We need 600,000 outer races a year for a bicycle pedal, two in each. The race sits in a plastic housing and turns with it round a fixed spindle.

Take the housing's shoulder as zero, plus toward the open end. The housing bore is 20.3 mm, with a 3.12 mm corner radius at the shoulder. Eight crush ribs along the bore reach in to a 20.0 mm circle. Thirteen balls of 3.175 mm run on a 14.2 mm circle with their centres at 3.1 mm, and press outward and toward the shoulder at 45 degrees. A 10.95 mm shank passes through the middle. A 16.9 mm shield on the spindle begins at 4.7 mm; at one end of the pedal an 18.8 mm collar follows at 7 mm. The gap round the shield should be narrow enough to hold grease.

The worse-loaded row carries 836 N. The race has to stay put in the plastic without any other fixing.

Only a hard race will stand small balls under 836 N, and at 600,000 a year a drawn cup wastes far less steel than a turned ring. It is 16MnCr5 strip, blanked, drawn, restruck, pierced, case hardened and ground inside to a 1.47 mm wall.

The wall is even, so the inner bottom corner is the race itself: radius 1.7 mm, slightly more than the ball's 1.59 mm. Outside, the same corner is 3.17 mm and beds in the housing's radius, which backs the race where the balls press at 45 degrees.

The outside is 20.4 mm, a 0.1 mm press fit in the bore and 0.4 mm on its crush ribs. A bore moulded 0.1 mm large would lose the first, but the ribs would still grip by about 0.3 mm. At 6.6 mm high, the rim stops 0.4 mm short of the collar and surrounds the shield with a 0.28 mm gap that holds grease. The 12 mm hole clears the shank by about 0.5 mm all round.

The part in CadQuery (millimetres):

```python
"""Cup."""

import cadquery as cq

RACE_R = 1.7
CUP_D, CUP_T, CUP_H, CUP_HOLE = 20.4, 1.47, 6.6, 12  # the wall as ground

cup = (
    cq.Workplane("XY")
    .circle(CUP_D / 2)
    .extrude(CUP_H)
    .faces("<Z")
    .edges()
    .fillet(RACE_R + CUP_T)
    .faces(">Z")
    .shell(-CUP_T)
    .faces("<Z")
    .workplane()
    .hole(CUP_HOLE)
)

result = cup
```
